- Covers the retaining screw in the middle of a toy-sized wheel and fills the centre of its trim disc.
- Datum: the hub's outer end.
- Hub: 7.6 mm across at its outer end, with a 4.8 mm bore and a groove 1.4 mm wide and 1 mm deep right across its end. The screw's head lies 17.1 mm below the datum.
- Trim disc: 1.2 mm thick, inner side 0.2 mm above the datum, with a hexagonal hole 5.4 mm across flats.
- With the disc on, the cap must not fall out or spin. With the disc off, it must lift out by hand.
- No load beyond handling; indoor use.
- 12,000 a year, two a car.

The disc already clips on, so it can hold the cap too, and the cap needs no catch of its own. Two ears, 7.2 mm from tip to tip, lie in the hub's groove. They are longer than the disc's hole is wide, even at its 6.2 mm corners, so the disc shuts them in, and the groove stops them turning.

The stem is 4.6 mm in diameter and 4 mm long: with 0.2 mm play it centres the cap and still lifts out freely. A 2.2 mm core leaves a wall of 1.2 mm, which avoids a sink mark on the visible end.

The hexagon on top is 4.3 mm across flats and 1.4 mm high, flush with the disc's outer face. The cap is moulded in ABS, since nothing here flexes or wears.

The part in CadQuery (millimetres):

```python
"""Hub cap. It has play in the hub: with the face off it lifts out, and the driver reaches the wheel's screw."""

import math
import cadquery as cq

RUN_PLAY = 0.2
WHEEL_WIDE = 18.6
HUB_TOP = 17.2
CAP_HEX = 4.3
HUB_BORE = 4.8
CAP_STEM = 4
EARS = (7.2, 1.2, 1)


def hexagon(flats, height):
    """A hexagonal prism on z = 0, with corners on the y axis."""
    corners = flats / math.cos(math.radians(30))
    return cq.Workplane("XY").polygon(6, corners).extrude(height).rotate((0, 0, 0), (0, 0, 1), 90)


def hub_insert(diameter):
    """A hexagon that fills the middle of the face, on a stem that goes into the hub. The face shuts its two ears in."""
    stem = cq.Workplane("XY").circle(diameter / 2).extrude(-CAP_STEM).faces("<Z").edges().chamfer(0.3)
    ears = cq.Workplane("XY").rect(EARS[0], EARS[1]).extrude(-EARS[2])
    return stem.union(ears).union(hexagon(CAP_HEX, WHEEL_WIDE - HUB_TOP))


cap = hub_insert(HUB_BORE - RUN_PLAY)
cap = cap.cut(cq.Workplane("XY").circle(1.1).extrude(-CAP_STEM))  # cored

result = cap
```
